Design the upper case and bowl of a bench centrifuge whose tube tips sweep radius 66 mm and hang down to z 52, those of 45 mm tubes to z 47. In mm from spindle and bench, rear +y: the base meets it at z 19 on a 180 square, R64 corners, with a tongue 1.6 in and 1.5 high, posts for 2.9 screws at (±30, ±46, 30) and a rear panel 58 wide to z 48. A rubber seal needs a 49 hole in a 2.5 floor at z 47. Ballast at z 36.9 may rise 1.5. The lid's rim, radius 83 to 86, closes at z 75.5 and may go 1.6 lower. Its 2.5 pin at y 87.5, z 80.5 takes 230 N and carries two 6.3 coils at x ±15 to ±24, legs 9 down, and a central cam, 6 wide over its ribs, radius 4.5, over a switch 13.3 x 5.3 x 7 at z 73.2. A latch 11.3 x 4.3 x 20 hangs at y -75, z 70. A label goes on the front. Ethanol wipes; 20,000 yearly.

Bowl, skirt and hinge block are one moulding, so there are no joints between them to leak. PP stands ethanol, and the flame-retardant grade suits the mains below.

The bowl widens from radius 69.5 to 71.5 mm, which clears the tips and gives draft. Its floor falls from z 47 at the seal to z 44 outside, so spills run away from the motor. The rim rises to z 80.5, 5 mm above the closed lid's edge. Two cored lugs at z 73.9 stop the lid when it is pressed.

The hinge block is hollow from below to keep its walls even. Its pin hole is 2.42 mm for a press fit, in two closed beds 6.3 mm long: 230 / (2 x 6.3 x 2.5) = 7 MPa on average. Between them a notch takes the cam and drains to the rear. Open troughs outside take the coils.

Bosses run down to the posts, and ribs on them end 1.5 mm above the ballast. The label lies in a shallow recess.

The part in build123d (millimetres):

```python
"""Housing."""

from math import copysign, cos, radians, sin, tan
from build123d import *

WALL, DRAFT = 2.5, 1
CUT, KEEP = Mode.SUBTRACT, Mode.INTERSECT
SIDES = (1, -1)
SEAM_Z = 19
LEDGE_Z = 69.5
STEP_Z = 79
RIM_Z = 80.5
BOWL_Z = 47
UNDER_Z = BOWL_Z - WALL
SLOPE_R, GUTTER_R, GUTTER_Z = 31, 50, 44  # the bowl's floor falls away from the collar, under the tips of 45 mm tubes
GUTTER_UNDER = GUTTER_Z - WALL
HALF = 90
CORNER = 64
SKIRT = [(SEAM_Z, HALF, CORNER), (44, 89, 75.5), (LEDGE_Z, 86.5, 85.5)]  # z, half width, corner radius
LEDGE_R = 82.5
STEP_R = 78
BOWL_R = 71.5
BOWL_FLOOR_R = 69.5
COLLAR_HOLE_R = 24.5
LUG_ANGLE, LUG_Z = 58, 73.9
TONGUE_IN, TONGUE_H = 1.6, 1.5
CASE_SCREWS, POST_D, POST_Z = [(30 * i, 46 * j) for i in SIDES for j in SIDES], 10, 30
PILOT_D = 2.2
PANEL_X = 28.5
PANEL_Y = 89.8
PANEL_Z = 48
REAR_NOTCH = ((0.3 - PANEL_X, PANEL_X - 0.3), (80, 94.5), (SEAM_Z, PANEL_Z - 1), 3)  # x, y, z, draft
LABEL_Y = -89.7
LABEL_Z = 22.5
LABEL_H = 40.5
LABEL_LEAN = 3.8
LABEL_LOW, LABEL_HIGH, LABEL_CORNER = 34.5, 43.5, 4.5
ROLL_X = 23
ROLL_SLANT = 25
ROLL_R = 66
LABEL_PLANE = Plane((0, LABEL_Y, LABEL_Z), (1, 0, 0), (0, -cos(radians(LABEL_LEAN)), sin(radians(LABEL_LEAN))))
TOP_Z = 135
HINGE_Y, HINGE_Z, PIN_D = 87.5, 80.5, 2.5
BLOCK_X, BLOCK_Z, BACK_Y, KNUCKLE_X, KNUCKLE_Z = 22, 83, 92.5, 9.5, 85.4
HOOD_Y = 96
ROOF_Z = 86.2
NOTCH_X, NOTCH_Y, NOTCH_Z = 3.2, 83.6, 75.4
WIRE = 0.9
COIL_R = 2.7
COIL_X = 15.7
FIXED_LEG = 9
LATCH_Y = -75
LATCH_Z = 70
SWITCH_X = 2
SWITCH_Z = NOTCH_Z - 2.2
SWITCH_L = 13.3
SWITCH_H = 7
BOOT_D = 3.4
SWITCH_SCREW, SWITCH_UNDER = (SWITCH_X - SWITCH_L / 2 - 3.3, HINGE_Y - 1.8), SWITCH_Z - SWITCH_H
MOUNT_H = 10
MOUNT_Z = 11
SWAY = 1.2
BALLAST_T = 15.88
BALLAST_NOTCH = POST_D / 2 + SWAY + 0.2
BALLAST_Z = MOUNT_Z + MOUNT_H
PLATE_Z = BALLAST_Z + BALLAST_T


def outline(plane, points):
    """A face through points (u, v) or (u, v, corner radius)."""
    with BuildSketch(plane) as sketch:
        with BuildLine():
            Polyline([p[:2] for p in points], close=True)
        make_face()
        for u, v, radius in (p for p in points if len(p) == 3):
            fillet(sketch.vertices().sort_by_distance((u, v, 0))[0], radius)
    return sketch.sketch


def turned(points, mode=Mode.ADD):
    """An outline of (radius, z), revolved about Z."""
    return revolve(outline(Plane.XZ, points), Axis.Z, mode=mode)


def prism(plane, points, width, mode=Mode.ADD):
    """An outline, extruded evenly to both sides of its plane."""
    return extrude(outline(plane, points), width / 2, both=True, mode=mode)


def block(x, y, z, draft=0, mode=Mode.ADD):
    """A box over the spans x and y, which narrows by its draft from z[0] to z[1]."""
    with BuildSketch(Plane((sum(x) / 2, sum(y) / 2, z[0]), (1, 0, 0), (0, 0, z[1] - z[0]))) as sketch:
        Rectangle(abs(x[1] - x[0]), abs(y[1] - y[0]))
    return extrude(sketch.sketch, abs(z[1] - z[0]), taper=draft, mode=mode)


def pegs(places, d, z, draft=0, mode=Mode.ADD):
    """Round pegs of diameter d at z[1], which widen by their draft toward z[0]."""
    r, h = d / 2, z[1] - z[0]
    ends = [Plane((x, y, z[0]), z_dir=(0, 0, h)) for x, y in places]
    add([Solid.make_cone(r + abs(h) * tan(radians(draft)), r, abs(h), p) if draft else Solid.make_cylinder(r, abs(h), p) for p in ends], mode=mode)


def rounded_square(z, inset, half=HALF, corner=CORNER):
    with BuildSketch(Plane.XY.offset(z)) as sketch:
        RectangleRounded(2 * (half - inset), 2 * (half - inset), corner - inset)
    return sketch.sketch


def span(half):
    return (-half, half)


def stop_ribs(z):
    """From each case screw's post, 5 past the ballast's edge."""
    for x, y in CASE_SCREWS:
        block((x - 0.9, x + 0.9), (y, y - copysign(BALLAST_NOTCH + 5, y)), z, 0.5)


def label_outline(margin=0):
    with BuildSketch(Plane.XZ) as sketch:
        add(outline(Plane.XY, [(x, z, LABEL_CORNER) for x, z in ((LABEL_LOW, LABEL_Z), (LABEL_HIGH, LABEL_Z + LABEL_H), (-LABEL_HIGH, LABEL_Z + LABEL_H), (-LABEL_LOW, LABEL_Z))]))
        offset(amount=margin)
    return sketch.sketch


def label_room(margin, lift=0):
    """All that lies in front of the label's seat, within its outline."""
    line = LABEL_PLANE * Pos(ROLL_X, 0, -ROLL_R) * Rot(0, 0, ROLL_SLANT) * Rot(90, 0, 0)
    with BuildPart() as seat:
        with BuildSketch(Plane(line)):
            with BuildLine():
                roll = CenterArc((0, 0), ROLL_R + lift, 90, -60)
                Polyline(roll @ 0, (-60, ROLL_R + lift), (-60, 0), ((roll @ 1).X, 0), roll @ 1)
            make_face()
        extrude(amount=70, both=True)
        split(bisect_by=Plane.YZ)
        mirror(about=Plane.YZ)
    with BuildPart() as room:
        extrude(label_outline(margin), HALF + 30, dir=(0, -1, 0))
        block(span(HALF), (1, -70), (0, TOP_Z), mode=CUT)
        add(seat.part, mode=CUT)
    return room.part


with BuildPart() as room:
    loft([rounded_square(z, WALL + 0.1, half, corner) for z, half, corner in SKIRT])
    split(bisect_by=Plane.XY.offset(LEDGE_Z - WALL), keep=Keep.BOTTOM)
    turned([(0, 60), (81.2, 60), (81.2, LEDGE_Z - WALL), (76.4, STEP_Z - 2), (0, STEP_Z - 2)])
    turned([(0, UNDER_Z), (SLOPE_R, UNDER_Z), (GUTTER_R, GUTTER_UNDER), (BOWL_FLOOR_R + WALL - 0.15, GUTTER_UNDER, 4 + WALL), (BOWL_R + WALL, RIM_Z), (0, RIM_Z)], CUT)
    block(span(8.5), (-70, LATCH_Y - 4), (RIM_Z, LATCH_Z - WALL), DRAFT, CUT)  # wall round the latch pocket
with BuildPart() as lug:
    prism(Plane.XZ, [(STEP_R, LEDGE_Z - 1), (86, LEDGE_Z - 1), (85.7, LUG_Z), (STEP_R, LUG_Z)], 6)
    block((70, 90), span(2.7), (LEDGE_Z - 1, LUG_Z), 2, KEEP)
with BuildPart() as housing:
    loft([rounded_square(z, 0, half, corner) for z, half, corner in SKIRT])
    turned([(0, LEDGE_Z), (LEDGE_R, LEDGE_Z), (STEP_R, STEP_Z), (BOWL_R, RIM_Z), (0, RIM_Z)])
    for s in SIDES:  # lugs that stop the lid, cored from below
        with Locations(Rot(0, 0, s * LUG_ANGLE - 90)):
            add(lug.part)
            add(block((80.3, 83.5), span(1), (LEDGE_Z - 3, LUG_Z - 2.5), DRAFT, Mode.PRIVATE), mode=CUT)
            add(block((80.6, 81.6), span(1.3), (LUG_Z, LUG_Z - 1), DRAFT, Mode.PRIVATE), mode=CUT)
    # Hinge block
    block(span(BLOCK_X + 0.3), (82, BACK_Y + 0.3), (PANEL_Z, KNUCKLE_Z), 0.5)
    fillet(housing.edges().filter_by(Axis.X).group_by(Axis.Z)[-1], 4.5)
    block(span(PANEL_X + 3), (75, BACK_Y + 1), (SEAM_Z, PANEL_Z + 3), DRAFT)
    add(room.part, mode=CUT)
    block(span(PANEL_X + 0.9), (76, PANEL_Y + 1.1), (SEAM_Z, PANEL_Z + 0.5), DRAFT, CUT)
    block(*REAR_NOTCH, mode=CUT)
    block(span(BLOCK_X - 2), (77, HINGE_Y + COIL_R + WIRE / 2 + 0.25), (PANEL_Z, LEDGE_Z - WALL), 0.5, CUT)
    block(span(BLOCK_X - 2.2), (84.5, HINGE_Y + COIL_R + WIRE / 2 + 0.08), (LEDGE_Z - WALL, 75.5), 0.5, CUT)
    block(span(COIL_X - 3), (84.8, 90.2), (75.5, 77.5), DRAFT, CUT)
    for s in SIDES:  # a trough that beds the pin, deeper at the coil
        block((s * KNUCKLE_X, s * (BLOCK_X + 1)), (81, HOOD_Y), (BLOCK_Z, ROOF_Z), -DRAFT, CUT)
        block((s * KNUCKLE_X, s * (BLOCK_X + 1)), (HINGE_Y - 3.4, HINGE_Y + 3.4), (BLOCK_Z, HINGE_Z + 0.6), DRAFT, CUT)
        block((s * (COIL_X - 1.2), s * (BLOCK_X + 1)), (HINGE_Y - 3.4, HINGE_Y + 3.4), (BLOCK_Z, HINGE_Z - 3.2), DRAFT, CUT)
        block((s * (COIL_X - 2.4), s * (BLOCK_X - 1)), (87.2, BACK_Y - 1), (76, HINGE_Z - FIXED_LEG - 1.8), DRAFT)
        block((s * (COIL_X - 1), s * (BLOCK_X - 4)), (88.5, HINGE_Y + COIL_R + WIRE / 2 + 0.08), (HINGE_Z, HINGE_Z - FIXED_LEG - 0.5), 0.5, CUT)
    # Seat of the lid switch under the notch, hole for its plunger and boss for its screw
    block(span(NOTCH_X + 1.8), (84, BACK_Y - 1), (78, SWITCH_Z), DRAFT)
    pegs([(0, HINGE_Y)], BOOT_D + 0.3, (SWITCH_Z, NOTCH_Z + 1), DRAFT, CUT)
    pegs([SWITCH_SCREW], 6, (78, SWITCH_UNDER + 0.3), 0.5)
    pegs([SWITCH_SCREW], PILOT_D, (SWITCH_UNDER, NOTCH_Z), 0.6, CUT)
    block(span(NOTCH_X), (NOTCH_Y, HOOD_Y), (ROOF_Z, NOTCH_Z), 0.5, CUT)  # notch for the lid's eye; it drains to the rear
    with Locations((0, HINGE_Y, HINGE_Z)):
        Cylinder(PIN_D / 2 - 0.04, 2 * BLOCK_X, rotation=(0, 90, 0), mode=CUT)
    # Bowl
    turned([(0, BOWL_Z), (SLOPE_R, BOWL_Z, 20), (GUTTER_R, GUTTER_Z, 40), (BOWL_FLOOR_R, GUTTER_Z, 4), (BOWL_R, RIM_Z), (0, RIM_Z)], CUT)
    pegs([(0, 0)], 2 * COLLAR_HOLE_R, (UNDER_Z, BOWL_Z), mode=CUT)
    # Latch window, and the hole in its floor
    block(span(6.7), (LATCH_Y - 2.35, LATCH_Y + 2.35), (RIM_Z, LATCH_Z), 0.5, CUT)
    block(span(5.9), (LATCH_Y - 2.4, LATCH_Y + 2.4), (GUTTER_Z + 2, LATCH_Z), 0.5, CUT)
    # Screw bosses, with ribs that stop the ballast from above, and the rebate for the base's tongue
    pegs(CASE_SCREWS, 6, (GUTTER_UNDER, POST_Z), DRAFT)
    stop_ribs((GUTTER_Z - 1, PLATE_Z + SWAY + 0.3))
    pegs(CASE_SCREWS, PILOT_D, (POST_Z, GUTTER_UNDER + 0.5), 0.6, CUT)
    extrude(rounded_square(SEAM_Z, TONGUE_IN - 0.3), TONGUE_H + 0.3, taper=3, mode=CUT)
    add(label_room(0.2), mode=CUT)

result = housing.part
```
